The front wheel pair of a rubber track is tensioned by swinging its carrier on a fixed 30 mm pin with a 50 mm long seat. From that pin, the wheels' axle lies 117 mm ahead and 109 mm up, on two 25 × 52 × 15 mm bearings whose outer faces are 46 mm apart and are sealed by lips 63 mm across, which run on the carrier's face round each bearing; a level tension rod, with an M12 eye 16 mm wide and 32 mm across, joins 20 mm ahead and 133 mm up. The 170 mm wheels stand 62 mm apart, the track's guide lugs reach 20 mm inside their rims, and the track pulls the axle back and 22° down with up to 6 kN; 120 carriers a year work in mud and water.

Three parallel axes make a flat triangular arm, milled from 6061-T6 plate on two sides. It is 50 mm thick, which fills the pin's seat and leaves 6 mm to each wheel.

The axle boss has a 34 mm radius and so stays 31 mm from the guide lugs. Both bearing seats are bored 52 mm against a 16 mm wide shoulder. Round them the arm is faced back to 46 mm within a 90 mm circle; the sealing lips run on the boss, whose 68 mm face leaves 2.5 mm outside them. The pivot is a plain 30 mm bore, because it turns only during adjustment.

The 6 kN pull makes about 340 N m round the pin, so the rod takes 340 / 0.133 = 2.6 kN. Its eye sits in a 16.2 mm fork cut at 45° with a side cutter; one cheek is drilled 12.2 mm and the other tapped M12, which saves a nut. A 50 mm hole lightens the middle and leaves at least 15 mm to the fork. Anodising protects the surface.

CAD program (CadQuery, mm):

```python
"""Idler arm. x runs to the rear and y up; the fixed pin stands at (-470, 214), and z = 0 is the middle of the arm's thickness."""

import math
import cadquery as cq

M7 = 0.015
IDLER = (-587, 323)
CRANK_W = 46
CARRIER_W = 50
BOSS_R = 34
PIVOT_R = 30
EYE_R = 16
IDLER_STUB = (-470, 214)
JACK = (-298, 347)
JOURNAL_D = 30
ARM_HOLE, ARM_HOLE_D = (-514, 280), 50  # for lightness
TURNBUCKLE_L = 192
ARM_FORK_W = 16.2
ARM_FORK_DEEP = 24
WHEEL_BEARING = (25, 52, 15)  # ISO 15, 6205-2RS
V_RING_FACE = 90
AXLE_COLLAR = CRANK_W - 2 * WHEEL_BEARING[2]


def band(circles):
    """The arcs and straights of a band round circles (u, v, r), anticlockwise."""
    following = [*circles[1:], circles[0]]
    normals = [math.atan2(b[1] - a[1], b[0] - a[0]) - math.acos((a[2] - b[2]) / math.dist(a[:2], b[:2])) for a, b in zip(circles, following)]

    def spot(c, n):
        return (c[0] + c[2] * math.cos(n), c[1] + c[2] * math.sin(n))

    wire = cq.Workplane("XY").moveTo(*spot(circles[0], normals[-1]))
    for k, c in enumerate(circles):
        come, go = normals[k - 1], normals[k]
        turn = (go - come) % math.tau
        wire = wire.threePointArc(spot(c, come + turn / 2), spot(c, go)).lineTo(*spot(following[k], go))
    return wire.close()


def turned(spot, points):
    """A round tool at spot, from the upper half of its half section (radius, z)."""
    section = [*((r, -z) for r, z in points[::-1]), *points]
    return cq.Workplane("XZ", origin=(*spot, 0)).polyline(section).close().revolve(360, (0, 0), (0, 1))


ARM_EYE = (JACK[0] - TURNBUCKLE_L, JACK[1])


def bearing_seats(spot, width):
    """Seats for two wheel bearings back to back, with a shoulder for their outer rings; the arm is spot-faced for the sealing lips."""
    bore, face, shoulder = (WHEEL_BEARING[1] - M7) / 2, CRANK_W / 2, AXLE_COLLAR / 2
    return turned(spot, [
        (WHEEL_BEARING[1] / 2 - 3, shoulder),
        (bore, shoulder),
        (bore, face - 0.5),
        (bore + 0.5, face),
        (V_RING_FACE / 2, face),
        (V_RING_FACE / 2, width / 2),
        (0, width / 2),
    ])


def pivot_bore(spot, d, width):
    return turned(spot, [(d / 2, width / 2 - 0.5), (d / 2 + 0.5, width / 2), (0, width / 2)])


fork = (
    cq.Workplane("XY")
    .box(2 * ARM_FORK_DEEP, 160, ARM_FORK_W)
    .rotate((0, 0, 0), (0, 0, 1), 45)
    .translate((*ARM_EYE, 0))
)
lightening = cq.Workplane("XY", origin=(*ARM_HOLE, 0)).circle(ARM_HOLE_D / 2).extrude(CARRIER_W / 2, both=True)
eye = cq.Workplane("XY", origin=(*ARM_EYE, 0))

arm = (
    band([(*IDLER, BOSS_R), (*IDLER_STUB, PIVOT_R), (*ARM_EYE, EYE_R + 2)])
    .extrude(CARRIER_W / 2, both=True)
    .cut(fork)
    .cut(bearing_seats(IDLER, CARRIER_W))
    .cut(pivot_bore(IDLER_STUB, JOURNAL_D, CARRIER_W))
    .cut(lightening)
    .cut(eye.circle(12.2 / 2).extrude(CARRIER_W / 2))  # clearance hole in the upper cheek
    .cut(eye.circle(12 / 2).extrude(-CARRIER_W / 2))  # M12 thread in the lower cheek
)

result = arm
```
